Hands catch this small indoor flying toy from above, and it often lands upside down. The part guards its four rotors from the top while letting air down to them. Heights are from the ground, radii from the vertical axis. It rests on a flat ring at 31.3 mm, 110 mm across outside. Eight pegs, 1.1 mm across and 1.3 high, stand on that ring in pairs on the four main axes, at radius 53.4 and 2.8 mm to either side. On the diagonals, at radius 52.4, four 1.4 mm thread-forming screws rise 3.8 mm above the ring. The rotors reach up to 28.6 mm and out to radius 51.3. The whole toy may be 60 mm high and weighs 35 g; a 1.5 m fall brings 0.5 J. The part is on show and should look like bright coloured metal. The yearly need is 500,000.

A shallow dome spreads a knock into its rim better than a flat grille, and it still pulls straight from a two-plate mould. I take ABS, which is tough and takes a metallised, lacquered coat.

The dome has a 96 mm radius and tops out at 53.5 mm. Five rings and eight ribs, 1.1 mm thick, leave windows at most 8.1 mm wide in plan, so most of the top stays open to air. A keel 1.2 mm wide and 1.0 deep runs under each rib. On the 3.7 mm main ribs it makes the section 3.7 times as stiff for 30% more material.

Eight tabs carry the dome down to the ring, with slots 3.2 mm high between them. The tabs are 1.3 mm thick so that they fill. Four 3 mm bosses have pilot holes 4.9 mm deep, clear of the screws' tips. Shallow grooves in the tabs' inner faces clear the pegs by 0.15 mm, and two ribs take each pair between them.

The part in FreeCAD (millimetres):

```python
"""Upper cage."""

import FreeCAD as App
import Part
from FreeCAD import Vector
from math import copysign, cos, radians, sin, sqrt, tan

DRAFT = 1.0
RIB_DRAFT = 0.6
RADIUS = 55.0
DIAGONALS = (45, 135, 225, 315)
APEX = 53.5
DOME_R = 96.0
DOME_WALL = 1.1
DOME_RINGS = ((11.4, 1.5), (19.2, 1.5), (26.7, 1.5), (35.4, 1.7), (45.3, 1.9))  # radius, width
DOME_HUB_R = 4.7
DOME_RIM_R = 52.2
MAIN_RIB_W = 3.7
CROSS_RIB_W = 2.5
WINDOW_R = 0.8
WINDOW_EDGE_R = 0.3
KEEL_W, KEEL_H = 1.2, 1.0  # stiffeners under the ribs
HUB_DIMPLE_D, RING_DIMPLE_D, DIMPLE_DEPTH = 3.4, 1.6, 0.2
GATE_PIP_D = 1.8
RIM_WALL, TAB_WALL = 1.05, 1.3  # the tabs are a little thicker so that they fill
RIM_EDGE_R = 0.7
SEAM_Z = 31.3
SLOT_TOP_Z = 34.5
SLOT_ANGLE = 22
SLOT_R = 1.0
PEG_D, PEG_H, PEG_R, PEG_SIDE = 1.1, 1.3, 53.4, 2.8
FORK_W, FORK_L, PEG_PLAY = 1.3, 1.0, 0.15  # two ribs behind a tab take a pair of pegs between them
PILOT_D = 1.1
CLEAR_D = 1.6
BOSS_D = 3.0
RIM_PILOT_DEPTH = 4.9
RIM_SCREW_R = 52.4

ORIGIN = Vector(0, 0, 0)
Z_AXIS = Vector(0, 0, 1)


def lean(height, angle=DRAFT):
    return height * tan(radians(angle))


def polar(r, angle, side=0.0):
    """x, y of the point at radius r on that spoke, and so far to its left."""
    a = radians(angle)
    return r * cos(a) - side * sin(a), r * sin(a) + side * cos(a)


def line(a, b):
    return Part.LineSegment(a, b).toShape()


def arc(a, middle, b):
    return Part.Arc(a, middle, b).toShape()


def section(*points):
    """A half section in r, z. A third number makes the way to that point an arc of that radius, clockwise if positive."""
    edges = []
    for p, q in zip(points, points[1:] + points[:1]):
        a, b = Vector(p[0], 0, p[1]), Vector(q[0], 0, q[1])
        if len(q) == 3:
            chord = b - a
            sagitta = abs(q[2]) - sqrt(q[2] ** 2 - chord.Length ** 2 / 4)
            left = Vector(-chord.z, 0, chord.x).normalize()
            edges.append(arc(a, (a + b) * 0.5 + left * copysign(sagitta, q[2]), b))
        else:
            edges.append(line(a, b))
    return Part.Face(Part.Wire(edges))


def turned(*points):
    return section(*points).revolve(ORIGIN, Z_AXIS, 360)


def bar(angle, r0, r1, width, z, height, draft):
    """A radial bar of that width at level z, tapering as it rises."""
    def outline(inset, level):
        x0, x1, y = r0 + inset, r1 - inset, width / 2 - inset
        return Part.makePolygon([Vector(x0, -y, level), Vector(x1, -y, level), Vector(x1, y, level),
                                 Vector(x0, y, level), Vector(x0, -y, level)])

    solid = Part.makeLoft([outline(0, z), outline(lean(height, draft), z + height)], True, True)
    return solid.rotated(ORIGIN, Z_AXIS, angle)


def pilots(places, z, depth):
    """Pilot holes that rise from level z, each with a lead-in for the screw's tip."""
    hole = turned((0, 0), (CLEAR_D / 2, 0), (PILOT_D / 2, 0.3), (PILOT_D / 2, depth), (0, depth))
    return [hole.translated(Vector(x, y, z)) for x, y in places]


RIM_SCREWS = [polar(RIM_SCREW_R, a) for a in DIAGONALS]
PEGS = [polar(PEG_R, a, side) for a in (0, 90, 180, 270) for side in (-PEG_SIDE, PEG_SIDE)]


def dome_z(r, sink=0.0):
    return APEX - DOME_R + sqrt((DOME_R - sink) ** 2 - r ** 2)


def under_dome(r, sink):
    """All that lies within radius r under the dome's surface, sunk by so much."""
    return turned((0, SEAM_Z), (r, SEAM_Z), (r, dome_z(r, sink)), (0, APEX - sink, sink - DOME_R))


def window_corner(r, way, angle, side):
    """The rounding between a ring's edge and a rib's side: its end on the ring, its middle, its end on the rib."""
    r_mid, side_mid = r + way * WINDOW_R, side + copysign(WINDOW_R, side)
    x = sqrt(r_mid ** 2 - side_mid ** 2)
    centre = Vector(*polar(x, angle, side_mid), 0)
    on_ring = centre * (r / r_mid)
    on_rib = Vector(*polar(x, angle, side), 0)
    middle = centre + ((on_ring + on_rib) * 0.5 - centre).normalize() * WINDOW_R
    return on_ring, middle, on_rib


def window(r0, r1, rib0, rib1):
    """The opening between two radii and two ribs, each rib given by its angle and width."""
    (a0, w0), (a1, w1) = rib0, rib1
    a = window_corner(r0, 1, a0, w0 / 2)
    b = window_corner(r1, -1, a0, w0 / 2)
    c = window_corner(r1, -1, a1, -w1 / 2)
    d = window_corner(r0, 1, a1, -w1 / 2)
    face = Part.Face(Part.Wire([
        arc(a[0], a[1], a[2]),
        line(a[2], b[2]),
        arc(b[2], b[1], b[0]),
        arc(b[0], (b[0] + c[0]).normalize() * r1, c[0]),
        arc(c[0], c[1], c[2]),
        line(c[2], d[2]),
        arc(d[2], d[1], d[0]),
        arc(d[0], (d[0] + a[0]).normalize() * r0, a[0]),
    ]))
    return face.translated(Vector(0, 0, SLOT_TOP_Z))


def dome_windows():
    """The windows between the first two main ribs; the cross rib starts at the innermost ring."""
    edges = [DOME_HUB_R, *(r + way * w / 2 for r, w in DOME_RINGS for way in (-1, 1)), DOME_RIM_R]
    windows = []
    for r0, r1 in zip(edges[::2], edges[1::2]):
        cross = [(90, CROSS_RIB_W)] if r0 > DOME_RINGS[0][0] else []
        ribs = [(DIAGONALS[0], MAIN_RIB_W), *cross, (DIAGONALS[1], MAIN_RIB_W)]
        windows += [window(r0, r1, *pair) for pair in zip(ribs, ribs[1:])]
    return windows


def rim_tabs():
    """Eight tabs carry the dome down to the seam; the slots lie between them."""
    tab_h = SLOT_TOP_Z - SEAM_Z
    inner, buried = RADIUS - TAB_WALL, RADIUS - RIM_WALL / 2
    top = dome_z(inner, DOME_WALL) + 0.2
    slot_w = 2 * (RADIUS - RIM_WALL) * sin(radians(SLOT_ANGLE / 2))
    ring = turned((inner - lean(top - SEAM_Z, 1.5), top), (inner, SEAM_Z), (RADIUS - lean(tab_h, RIB_DRAFT), SEAM_Z),
                  (RADIUS, SLOT_TOP_Z), (buried, SLOT_TOP_Z), (buried, top))
    x, y0, y1 = inner - 3, slot_w / 2 + lean(2 * tab_h, 5), slot_w / 2
    z0 = SLOT_TOP_Z - 2 * tab_h
    outline = Part.makePolygon([Vector(x, -y0, z0), Vector(x, y0, z0), Vector(x, y1, SLOT_TOP_Z),
                                Vector(x, -y1, SLOT_TOP_Z), Vector(x, -y0, z0)])
    slot = Part.Face(outline).extrude(Vector(6, 0, 0))
    slot = slot.makeFillet(SLOT_R, [e for e in slot.Edges
                                    if e.CenterOfMass.z > SLOT_TOP_Z - 0.01 and e.BoundBox.XLength > 5])
    return ring.cut([slot.rotated(ORIGIN, Z_AXIS, 22.5 + 45 * k) for k in range(8)])


def keel(r0, r1):
    """A stiffener under a rib, on the +x axis."""
    high, low = DOME_WALL - 0.3, DOME_WALL + KEEL_H
    side = section((r0, dome_z(r0, high)), (r1, dome_z(r1, high), DOME_R - high),
                   (r1, dome_z(r1, low)), (r0, dome_z(r0, low), low - DOME_R))
    return side.translated(Vector(0, -KEEL_W / 2, 0)).extrude(Vector(0, KEEL_W, 0))


def dome_quarter():
    """The web between two main ribs, with its windows' edges rounded."""
    inner, edge = RADIUS - RIM_WALL, RADIUS - lean(1.7)
    pip, dimple, crest = GATE_PIP_D / 2, HUB_DIMPLE_D / 2, inner - lean(1)
    ring, ball = DOME_RINGS[3][0], RING_DIMPLE_D ** 2 / 8 / DIMPLE_DEPTH + DIMPLE_DEPTH / 2
    centre = Vector(0, 0, APEX - DOME_R)

    # the rim's rounded edge touches the dome and the side below it
    corner = Vector(edge, 0, dome_z(edge))
    down = (Vector(RADIUS, 0, SLOT_TOP_Z) - corner).normalize()
    start = corner + Vector(down.z, 0, -down.x) * RIM_EDGE_R - centre
    fall = start.dot(down)
    along = -fall - sqrt(fall ** 2 - start.dot(start) + (DOME_R - RIM_EDGE_R) ** 2)
    if along < 0:
        along = -fall + sqrt(fall ** 2 - start.dot(start) + (DOME_R - RIM_EDGE_R) ** 2)
    on_dome = centre + (start + down * along) * (DOME_R / (DOME_R - RIM_EDGE_R))
    on_side = corner + down * along

    shell = section(
        (0, APEX), (pip, APEX), (pip + 0.1, APEX - DIMPLE_DEPTH), (dimple, dome_z(dimple), -2.5),
        (on_dome.x, on_dome.z, DOME_R), (on_side.x, on_side.z, RIM_EDGE_R), (RADIUS, SLOT_TOP_Z), (inner, SLOT_TOP_Z),
        (crest, dome_z(crest, DOME_WALL)), (dimple, dome_z(dimple, DOME_WALL), DOME_WALL - DOME_R),
        (0, dome_z(dimple, DOME_WALL)))
    web = shell.rotated(ORIGIN, Z_AXIS, DIAGONALS[0]).revolve(ORIGIN, Z_AXIS, 90)

    outward = Vector(0, ring, sqrt(DOME_R ** 2 - ring ** 2)).normalize()
    web = web.cut(Part.makeSphere(ball, centre + outward * (DOME_R + ball - DIMPLE_DEPTH), Vector(1, 0, 0)))
    web = web.cut([w.extrude(Vector(0, 0, APEX)) for w in dome_windows()])

    # the outer face has the most wires: the ring's dimple is the shortest, the outline the longest
    top = max(web.Faces, key=lambda f: (len(f.Wires), f.CenterOfMass.z))
    wires = sorted(top.Wires, key=lambda w: w.Length)[1:-1]
    return web.makeFillet(WINDOW_EDGE_R, [e for w in wires for e in w.Edges])


def cage_underside():
    """Tabs, stiffeners, screw bosses and the pegs' fork under that quarter."""
    height = dome_z(RIM_SCREW_R - BOSS_D) - SEAM_Z
    screws, buried = RIM_SCREWS[:2], RADIUS - RIM_WALL / 2
    prong = bar(90, RADIUS - TAB_WALL - FORK_L, buried, FORK_W, SEAM_Z, height, -DRAFT)
    prong_x = PEG_SIDE + PEG_PLAY + 0.1 + (PEG_D + FORK_W) / 2

    parts = [Part.makeCone(BOSS_D / 2, BOSS_D / 2 + lean(height, 1.5), height, Vector(x, y, SEAM_Z)) for x, y in screws]
    parts += [bar(a, RIM_SCREW_R, buried, BOSS_D - 0.6, SEAM_Z, height, -DRAFT) for a in DIAGONALS[:2]]
    parts += [prong.translated(Vector(x, 0, 0)) for x in (-prong_x, prong_x)]
    under = parts[0].multiFuse(parts[1:]).removeSplitter()
    under = under.common(under_dome(RADIUS - 0.1, DOME_WALL - 0.4))

    keels = [keel(DOME_RINGS[0][0] - 2.2, RADIUS - RIM_WALL + 0.3).rotated(ORIGIN, Z_AXIS, 90)]
    keels += [keel(DOME_HUB_R / 2, RIM_SCREW_R).rotated(ORIGIN, Z_AXIS, a) for a in DIAGONALS[:2]]
    under = under.multiFuse([rim_tabs()] + keels).removeSplitter()

    sockets = [Part.makeCylinder(PEG_D / 2 + PEG_PLAY, PEG_H + 0.3, Vector(x, y, SEAM_Z)) for x, y in PEGS[2:4]]
    under = under.cut(pilots(screws, SEAM_Z, RIM_PILOT_DEPTH) + sockets)
    return under.common(Part.makeBox(2 * RADIUS, 2 * RADIUS, APEX).rotated(ORIGIN, Z_AXIS, DIAGONALS[0]))


def cage_quarter():
    return dome_quarter().fuse(cage_underside()).removeSplitter().Solids[0]


def four_round(quarter):
    """Four quarters joined about the z axis."""
    return quarter.multiFuse([quarter.rotated(ORIGIN, Z_AXIS, a) for a in (90, 180, 270)])


def make_upper_cage():
    return four_round(cage_quarter())


result = make_upper_cage()
Part.show(result)
```
